The front right arm of a folding drone is a channel, open below. This part closes it and carries the aircraft's front corner on the ground. Datum: motor axis at the arm's underside, x outward, y forward, z up.

- The channel is 7.2 mm wide along y −2.6. It widens to a round pod of 8.4 mm inner radius, with a nose out to x 12.7. The pod's roof is at z 5.1.
- The hinge axis is at (−65.8, −4.7). Keep 8 mm clear of it.
- Three M1.6 motor screws come from below at 5.5 mm radius (60°, 180°, 300°). One 1.7 mm tapping screw at (−44.8, −1.9) enters a boss ending at z 2.6.
- The floor is at z −33.8. Landing load there: 14 N upright, 5 N sideways.
- A guard is lifted on from below. Its opening narrows from 11.8 mm wide at x 5 to 6.2 mm at x 13.
- House an upright antenna, 22 x 3 x 0.6 mm, and leave room for four 0.7 mm leads.
- 100,000 a year.

Lid, leg and antenna housing can be one moulding, because all of them draw along z. PA6-GF30 is stiff enough for a slender leg and lets radio waves through.

The lid is 0.9 mm thick and lies inside the channel with 0.15 mm of play. Wells rise from it to the pod's roof and to the boss, with the screw heads sunk inside. The three motor screws thus clamp cover, arm and motor together, and landing loads go straight into that stack.

The leg tapers from about 5 x 9 mm at the top to 2.6 x 5.4 mm at the floor. It therefore leaves the mould easily, and the guard passes over it. Its upper 24 mm is hollow with 0.9 mm walls, open at the top for the antenna. With 5 N at the floor the root sees 5 × 33.8 = 169 N mm. On a section modulus of about 23 mm³ that is 7 MPa.

Two upright ribs tie the leg's root to the outer motor screw wells.

The model, in build123d:

```python
"""Front right cover. The origin is the hinge axis at the arm's underside, so the brief's datum, the motor axis, stands at (65.8, 4.7); the axes point the same way."""

import math
from functools import cache
from types import SimpleNamespace
from build123d import *

ADD = Mode.ADD
CUT = Mode.SUBTRACT
DRAFT = 0.7
CLEAR = 1.9
HEAD_ROOM = 3.7
ARM_WALL = 0.9
BEAM_W = 9
POD_H = 6
KNUCKLE_R = 6.2
POD_R = 9.3
LEG_NOSE = 13.6
FRONT = SimpleNamespace(hinge=(29, -33.5, 33.8), motor=(88, -63), heading=-22.5, fold=113, offset=-2.1, bend=0, plate=105, post=(7.1, 167, 227), guard=-14, rim=74.2, splay=(0, 10),
                        recess=[(11.6, -0.3, 0.3), (6.6, -0.6, 0.3), (8.8, -4.9, 0.3)], slit=43)
REAR = SimpleNamespace(hinge=(29.5, 30, 8.8), motor=(85, 63), heading=31.5, fold=-116, offset=2.8, bend=-7, plate=121.5, post=(7.4, 156, 204), guard=13, rim=75, splay=(-11, 0),
                       recess=[(6.1, 4.4, 0.3), (4.5, -1.8, 0.3), (8.6, -0.7, 0.3)], slit=-50)
BEND_X = 37
COVER_X, COVER_SCREW_X, WELL_D, WELL_Z = 9, 21, 5.4, 2.6
WELL_LEAD = 0.3  # chamfer on the cover's screw wells, which clears the channel's round corners
LEG_CORE, LEG_RIB = 24, ((4.6, 5.35), (11.5, 3.1))  # depth of the antenna's room; ends of a rib from a motor screw's well to the leg, from the motor
MOUNT_R = 5.5
MOUNT_ANGLES = (60, 180, 300)


def outline(corners, inset=0.0, z=0.0, least=0.25):
    """A face at height z through corners (x, y, radius), drawn in by inset; round corners keep the least radius."""
    if sum(a[0] * b[1] - b[0] * a[1] for a, b in zip(corners, corners[1:] + corners[:1])) < 0:
        corners = corners[::-1]
    points, arcs, edges = [Vector(x, y, z) for x, y, _ in corners], [], []
    for before, at, after, (_, _, radius) in zip(points[-1:] + points, points, points[1:] + points[:1], corners):
        a, b = (at - before).normalized(), (after - at).normalized()
        turn = math.atan2(a.cross(b).Z, a.dot(b))
        tip = at + Vector(-a.Y - b.Y, a.X + b.X) * (inset / (1 + a.dot(b)))
        r = max(radius - math.copysign(1, turn) * inset, min(radius, least)) if radius else 0
        reach = r * math.tan(abs(turn) / 2)
        arcs.append((tip - a * reach, tip + (b - a).normalized() * (r / math.cos(turn / 2) - r) if r else None, tip + b * reach))
    for (start, middle, end), following in zip(arcs, arcs[1:] + arcs[:1]):
        if middle is not None:
            edges.append(Edge.make_three_point_arc(start, middle, end))
        if (following[0] - end).length > 1e-5:
            edges.append(Edge.make_line(end, following[0]))
    return Face(Wire(edges))


def rect(x, y, wide, long, r=0.0):
    return [(x + i * wide / 2, y + j * long / 2, r) for i, j in ((-1, -1), (1, -1), (1, 1), (-1, 1))]


def polar(r, angle, centre=(0, 0)):
    return centre[0] + r * math.cos(math.radians(angle)), centre[1] + r * math.sin(math.radians(angle))


def tangent(centre, r, heading):
    """The line that touches a circle lying to its left."""
    return polar(r, heading - 90, centre), heading


def crossings(lines):
    """Corners where each line ((point, heading), radius) meets the next."""
    corners = []
    for ((p, a), radius), ((q, b), _) in zip(lines, lines[1:] + lines[:1]):
        ux, uy = polar(1, b)
        corners.append((*polar(((q[0] - p[0]) * uy - (q[1] - p[1]) * ux) / math.sin(math.radians(b - a)), a, p), radius))
    return corners


def lean(height, draft=DRAFT):
    return abs(height) * math.tan(math.radians(draft))


def prism(corners, z0, z1, mode=ADD, inset=0.0, draft=DRAFT, on=Plane.XY, least=0.25):
    """A drafted extrusion: the outline holds at z0 and draws in toward z1."""
    if not draft:
        return extrude(on * outline(corners, inset, min(z0, z1), least), abs(z1 - z0), dir=on.z_dir, mode=mode)
    return loft([on * outline(corners, inset, z0, least), on * outline(corners, inset + lean(z1 - z0, draft), z1, least)], ruled=True, mode=mode)


def peg(x, y, d, z0, z1, mode=ADD, draft=DRAFT, on=Plane.XY):
    """A drafted boss or hole: d across at z0, narrowing toward z1."""
    base, axis, high = on.from_local_coords((x, y, z0)), on.z_dir * math.copysign(1, z1 - z0), abs(z1 - z0)
    seat = Plane(base, x_dir=on.x_dir, z_dir=axis)
    return extrude(seat * Face(Wire.make_circle(d / 2)), high, dir=axis, taper=draft, mode=mode)


def turned(points, mode=ADD):
    """A half section (radius, z) revolved about z."""
    return revolve(Plane.XZ * outline([(*p, 0)[:3] for p in points]), Axis.Z, mode=mode)


def motor_at(arm):
    dx, dy = arm.motor[0] - arm.hinge[0], arm.motor[1] - arm.hinge[1]
    return polar(math.hypot(dx, dy), math.degrees(math.atan2(dy, dx)) - arm.heading)


def pod_lines(arm):
    """Round the pod, from the beam's forward edge to its rearward edge."""
    pod, knee = motor_at(arm), (BEND_X, arm.offset)
    fore, aft = tangent(knee, BEAM_W / 2, arm.bend), tangent(knee, BEAM_W / 2, arm.bend + 180)
    if arm is FRONT:
        return [(fore, 5), (tangent(pod, POD_R, -55), POD_R), (tangent(pod, POD_R, 24), 3), (tangent(pod, LEG_NOSE, 90), 3),
                (tangent(pod, POD_R, 156), POD_R), (tangent(pod, POD_R, 188), 10), (aft, 0)]
    return [(fore, 5), *((tangent(pod, POD_R, a), POD_R) for a in (-52, 40, 130)), (tangent(pod, POD_R, 218), 5), (aft, 40)]


def arm_plan(arm):
    hub, knee = (0, 0), (BEND_X, arm.offset)
    if arm is FRONT:
        lines = pod_lines(arm)
        lines[-1] = (lines[-1][0], 8)
        return crossings(lines + [(tangent(hub, KNUCKLE_R, a), KNUCKLE_R) for a in (145, 215, 280)] + [(tangent(hub, KNUCKLE_R, 350), 8)])
    root = [(tangent(knee, BEAM_W / 2, 180), 3), *((tangent(hub, KNUCKLE_R, a), KNUCKLE_R) for a in (205, 270, 340)), (tangent(hub, KNUCKLE_R, 50), 4),
            (tangent(knee, BEAM_W / 2, 0), 40)]
    return crossings(pod_lines(arm) + root)


def mounts(arm):
    return [polar(MOUNT_R, a, motor_at(arm)) for a in MOUNT_ANGLES]


def cover_screw_at(arm):
    return COVER_SCREW_X, arm.offset - 0.7


def leg_sections(depth=0.0, down=FRONT.hinge[2]):
    """Top and lower outline of a front leg, depth under its skin."""
    x, y = motor_at(FRONT)
    top, sole = (7.4, 12.45, 4.6, 2.9), (9.3, 11.9, 2.7, 1.9)  # inner and outer face, half widths there
    faces = []
    for z in (0.3 + depth, -down):
        inner, outer, wide, narrow = (a + (b - a) * -z / FRONT.hinge[2] for a, b in zip(top, sole))
        faces.append(outline([(x + inner, y - wide, 0.6), (x + outer, y - narrow, 0.6), (x + outer, y + narrow, 0.6), (x + inner, y + wide, 0.6)], depth, z))
    return faces


def screw_well(top):
    foot, tip = ARM_WALL / 2, WELL_D / 2 - lean(top - ARM_WALL / 2 - WELL_LEAD)
    with BuildPart() as part:
        turned([(0, foot), (WELL_D / 2, foot), (tip, top - WELL_LEAD), (tip - WELL_LEAD, top), (0, top)])
    return part.part


@cache
def left_cover(front):
    """Shuts the channel and the pod from below."""
    arm = FRONT if front else REAR
    wells = [(at, POD_H - ARM_WALL) for at in mounts(arm)] + [(cover_screw_at(arm), WELL_Z)]
    with BuildPart() as part:
        prism(arm_plan(arm), 0, ARM_WALL, inset=ARM_WALL + 0.15, draft=0)
        prism(rect(COVER_X - 20, 0, 40, 40), -1, 2, CUT, draft=0)
        if front:
            loft(leg_sections(), ruled=True)
            loft(leg_sections(ARM_WALL, LEG_CORE), ruled=True, mode=CUT)
            for side in (1, -1):
                start, end = (Vector(*motor_at(arm)) + Vector(x, side * y) for x, y in LEG_RIB)
                prism(rect(0, 0, (end - start).length, ARM_WALL + 0.05), ARM_WALL / 2, POD_H - ARM_WALL - 0.15, draft=0.55, on=Plane((start + end) / 2, x_dir=end - start, z_dir=(0, 0, 1)))
        for (x, y), top in wells:
            add(Pos(x, y) * screw_well(top))
            peg(x, y, HEAD_ROOM - 0.1, 0, top - 1, CUT)
            peg(x, y, CLEAR, 0, top, CUT, draft=0)
    return part.part


piece = left_cover(True)

with BuildPart() as part:
    mirror(piece, about=Plane.XZ)

result = part.part
```
